Two of these blades make one rotor of a small camera drone, turning anticlockwise seen from above. They fold for the pocket.

From the blade's pivot axis, x toward the tip, z up from the motor's top face:
- The pivot is a shoulder screw, 2.8 mm across and 4.55 long under its head. It must leave the blade free to swing, so that spin throws it out.
- The motor's shaft, 2 mm across and 4 high, stands 5 mm behind the pivot; the second blade's pivot is 10 behind.
- At 12,500 rpm the pair should lift 1.1 N. The motor gives 10 mN m at most. Each blade pulls on its pivot with about 35 N.
- Hull and other rotors leave room to x 65.
- It will hit furniture and fingers, at 0 to 35 °C.
- An owner must tell it from the blade of opposite hand.
- Four a drone, 200,000 a year.

Lift has to come from little torque, so the blade needs a true aerofoil with a thin rear edge, in a plastic that bends before it breaks. Unfilled PA6 does both: it is tough, and it flows into a 0.3 mm trailing edge.

The tip is at x 55, for a 120 mm rotor. The pitch is 58 mm a turn, so the angle falls from 24° near the root to about 9° at the tip. The chord is widest, 14.4 mm, at x 26. I expect 9.5 mN m at full speed, just inside the motor's limit; this needs a test.

The boss is 6.4 across and 4.4 high with a 3.0 mm bore, so it has 0.15 mm of end play and swings freely. It clears the shaft by 0.8 mm. The blade is thickest at the root: just outside the boss about 8 mm² carries the 35 N, a little over 4 MPa.

One raised dot near the root marks this hand.

The model, in FreeCAD:

```python
"""Blade A."""

import math
import FreeCAD as App
import Part
from FreeCAD import Vector

DOT_D = 1.2
DOT_H = 0.35
DOT_PITCH = 2.2
BLADE_DOTS_X = 7
BLADE_PIVOT = 5
BLADE_BOSS_D = 6.4
BLADE_BOSS_H = 4.4
PIVOT_D = 2.8
BLADE_PITCH, BLADE_CAMBER, BLADE_NOSE, BLADE_EDGE = 58, 0.04, 0.3, 0.3  # advance a turn; camber by chord; nose radius by thickness; trailing edge
PIVOT_PLAY = 0.2
BLADE = [(1.8, 4.4, 2.4, 2.1, 0, 0), (6, 5.8, 2, 2.4, 0, 16), (11, 9.8, 1.5, 2.8, -0.5, 24), (18, 13.4, 1.3, 3.2, -1, 24), (26, 14.4, 1.2, 3.3, -1.1, 24),
         (34, 13.4, 1.1, 3.3, -0.9, 24), (42, 11.4, 1, 3.4, -0.7, 24), (49, 8.6, 0.9, 3.5, -0.7, 24), (53, 6.2, 0.75, 3.5, -0.9, 24), (55, 3.6, 0.65, 3.5, -1.2, 24)]


def tan(degrees):
    return math.tan(math.radians(degrees))


def polar(radius, degrees):
    return radius * math.cos(math.radians(degrees)), radius * math.sin(math.radians(degrees))


def peg(at, d, z0, z1, draft):
    """Round, d across at z0, and growing by the draft toward z1."""
    h = abs(z1 - z0)
    return Part.makeCone(d / 2, d / 2 + h * tan(draft), h, Vector(*at, z0), Vector(0, 0, z1 - z0))


def hand_dots(count, x, y, z0, z1):
    """The raised dots that pair a blade with its arm."""
    return [peg((x + k * DOT_PITCH, y), DOT_D, z1, z0, 10) for k in range(count)]


def blade_angle(row):
    return min(math.degrees(math.atan(BLADE_PITCH / (2 * math.pi * (row[0] + BLADE_PIVOT)))), row[5])


def camber_point(row, s, lift=0):
    """The point of a section, s of its chord behind the leading edge and lift above the camber line."""
    x, chord, _, z, sweep, _ = row
    dy, dz = polar(chord * (0.5 - s), blade_angle(row))
    return Vector(x, sweep + dy, z + dz + 4 * BLADE_CAMBER * chord * s * (1 - s) + lift)


def nose_centre(row):
    return camber_point(row, BLADE_NOSE * row[2] / row[1])


def blade():
    """An aerofoil with a round nose and a fine trailing edge, on its pivot boss."""
    r, sections = BLADE_BOSS_D / 2, []
    for row in BLADE:
        thick, slope = row[2], blade_angle(row) - math.degrees(3.5 * BLADE_CAMBER)
        nose = lambda degrees: nose_centre(row) + Vector(0, *polar(BLADE_NOSE * thick, slope + degrees))
        skins = []
        for side in (1, -1):
            skin = [camber_point(row, s, side * t / 2) for s, t in ((0.38, thick), (0.8, 0.68 * thick + 0.32 * BLADE_EDGE), (1, BLADE_EDGE))]
            curve = Part.BSplineCurve()
            curve.interpolate(Points=[nose(75 * side), *skin],
                              InitialTangent=Vector(0, *polar(1, slope + 165 * side)),
                              FinalTangent=skin[2] - skin[1])
            skins.append(curve.toShape())
        front = Part.Arc(nose(-75), nose(0), nose(75)).toShape()
        back = Part.LineSegment(camber_point(row, 1, BLADE_EDGE / 2), camber_point(row, 1, -BLADE_EDGE / 2)).toShape()
        sections.append(Part.Wire([front, skins[0], back, skins[1]]))
    body = Part.makeLoft(sections, True, False, False, 8)

    boss = Part.makeCylinder(r, BLADE_BOSS_H)
    boss = boss.makeChamfer(0.7, [e for e in boss.Edges if isinstance(e.Curve, Part.Circle)])
    boss = boss.rotated(Vector(0, 0, 0), Vector(0, 0, 1), 180)  # seam away from the blade
    hole = Part.makeCylinder((PIVOT_D + PIVOT_PLAY) / 2, BLADE_BOSS_H + 2, Vector(0, 0, -1))
    return body.fuse(boss).cut(hole).removeSplitter()


def blade_dots(count):
    back = camber_point(BLADE[1], 0.5, BLADE[1][2] / 2).z
    return hand_dots(count, BLADE_DOTS_X, 0, back - 0.6, back + DOT_H + 0.1)


result = blade().fuse(blade_dots(1)).removeSplitter()
Part.show(result)
```
